To lower a jack, the user backs off a screw that holds a 6 mm ball on its seat; how far it opens sets the speed. Depths count from the face where the screw enters. First comes a 12 mm port, 11 mm deep, then an M10x1 thread to 24 mm, then a 9 mm bore that narrows to 7 mm just before the ball. The closed ball's near side lies at 29.5 mm and pushes back with 1.24 kN. Released oil leaves through a 4 mm hole at 25 mm depth. An 8.5 x 2 mm O-ring must keep it in. The user turns the screw with a key on the end of a long handle that slopes up from the floor; the key is 13.5 mm across, with a slot 8.8 mm wide and 4 mm deep. 60,000 a year.

A stepped round part at this volume suits cold extrusion; only the O-ring's groove is turned afterwards. It is 23MnB4. Its thread is rolled, and the screw is then quenched and tempered.

Outside the face stands a flat tang, 7 mm thick, 11.8 mm wide and 5.5 mm long. In the 8.8 mm slot it has 1.8 mm of play, so the key still turns it when the handle slopes.

The 11.8 mm stem fills the port. Its groove, 8.7 mm across, squeezes the O-ring's cord by 17%. That seals, and its drag helps to hold a setting. Behind it come 11.3 mm of thread, whose 1 mm pitch allows fine control of the speed.

The nose is 6 mm thick and 7 mm long and ends at 29.5 mm, on the ball. It leaves 1.5 mm all round in the 9 mm bore, so oil can reach the outlet. Nothing stops the screw from being wound right out, which the user must know.

The part in CadQuery (millimetres):

```python
"""Release screw."""

import math

import cadquery as cq

PORT_D = 12
VALVE_THREAD = 10
BLANK_D = 9.35
RUN_OUT = 1.2
STEM_D, TANG_T, TANG_L = 11.8, 7, 5.5
STEM_L, STEM_THREAD_L, NOSE_D, NOSE_L = 10, 12.5, 6, 7
STEM_GROOVE_D = 8.7
STEM_GROOVE_W = 2.7


def ring(outer, inner, height):
    """A plain ring that stands on z = 0: a tube, a washer, or the room of a groove."""
    return cq.Workplane("XY").circle(outer / 2).circle(inner / 2).extrude(height)


def valve_stem(length, thread_l):
    """A sealed stem below z = 0."""
    thread = (
        cq.Workplane("XY", origin=(0, 0, -length - RUN_OUT))
        .circle(VALVE_THREAD / 2)
        .extrude(-(thread_l - RUN_OUT))
    )
    groove = ring(PORT_D, STEM_GROOVE_D, STEM_GROOVE_W).translate(
        (0, 0, -(length + STEM_GROOVE_W) / 2)
    )
    return (
        cq.Workplane("XY")
        .circle(STEM_D / 2)
        .extrude(-length)
        .union(cq.Workplane("XY").circle(BLANK_D / 2).extrude(-(length + RUN_OUT)))
        .union(thread)
        .cut(groove)
    )


nose = cq.Workplane("XY").circle(NOSE_D / 2).extrude(-(STEM_L + STEM_THREAD_L + NOSE_L))

# half the width of the tang's flats
flat_x = math.sqrt((STEM_D / 2) ** 2 - (TANG_T / 2) ** 2)
tang = (
    cq.Workplane("XY")
    .moveTo(-flat_x, -TANG_T / 2)
    .lineTo(flat_x, -TANG_T / 2)
    .threePointArc((STEM_D / 2, 0), (flat_x, TANG_T / 2))
    .lineTo(-flat_x, TANG_T / 2)
    .threePointArc((-STEM_D / 2, 0), (-flat_x, -TANG_T / 2))
    .close()
    .extrude(TANG_L)
)

screw = valve_stem(STEM_L, STEM_THREAD_L).union(nose).union(tang, clean=False)

result = screw
```
